- Covers the plug at the end of a slider's two cables, and keeps dirt off the crimped cores.
- Datum: the plug's back face, where the cables enter.
- Plug: a collar 16.3 × 17.8 mm, 3 mm long, in front of the datum; the housing, 10.4 × 13.4 mm, reaches 14 mm in front. Its mating plug must still go on.
- Cables: two, 5 mm round. They part into ten thin cores before the plug and should leave side by side.
- Lies loose on a bench, is handled, and must come off for repair without tools.
- 10,000 a year.

A soft skin can hold itself on by stretch, so the hood needs no screws or clips. TPE is moulded over a core that runs right through from mouth to neck, with a wall of 1.1 mm.

The hood is 65 mm long and starts 30 mm in front of the plug's back, so it also shields the mating plug. Its mouth is 18.5 × 20 mm outside. Inside, the mouth just passes the collar. The box then narrows by 0.6° on each side, until at the collar's back it is 0.6 mm too small and grips.

Behind the plug the box runs on for 1 mm and then tapers over 20 mm, which gives the cores room to spread. The neck is 10.2 × 5.2 mm inside. That fits two 5 mm cables side by side and keeps them from twisting.

CAD program (build123d, mm):

```python
"""Hood."""

import math
from build123d import *

HOOD_W, HOOD_H, HOOD_WALL, HOOD_R, HOOD_DRAFT = 18.5, 20, 1.1, 2.4, 0.6
HOOD_X = (31, 51, 65)  # ends of the box, the taper and the neck
NECK = (12.4, 7.4)


def across(x):
    """The plane square to the hood's length at x; a sketch on it counts in y and z."""
    return Plane.YZ.offset(x)


def cut(tool, *places):
    """Takes the tool out of the piece that is being built, once at each place."""
    with Locations(*places or [Location()]):
        add(tool, mode=Mode.SUBTRACT)


def hood_skin(wall=0):
    """The hood's outside, or its inside at the given wall; x = 0 is the mouth."""
    lean = 2 * math.tan(math.radians(HOOD_DRAFT))
    sections = [(0, HOOD_W, HOOD_H, HOOD_R), (HOOD_X[0], HOOD_W - lean * HOOD_X[0], HOOD_H - lean * HOOD_X[0], HOOD_R),
                (HOOD_X[1], *[size + lean * (HOOD_X[2] - HOOD_X[1]) for size in NECK], 3.6), (HOOD_X[2], *NECK, 3.6)]
    with BuildPart(mode=Mode.PRIVATE) as skin:
        for x, width, height, radius in sections:
            with BuildSketch(across(x)):
                with Locations((0, HOOD_H / 2)):
                    RectangleRounded(width - 2 * wall, height - 2 * wall, radius - wall)
        loft(ruled=True)
    return skin.part


with BuildPart() as hood:
    add(hood_skin())
    cut(hood_skin(HOOD_WALL))

result = hood.part
```
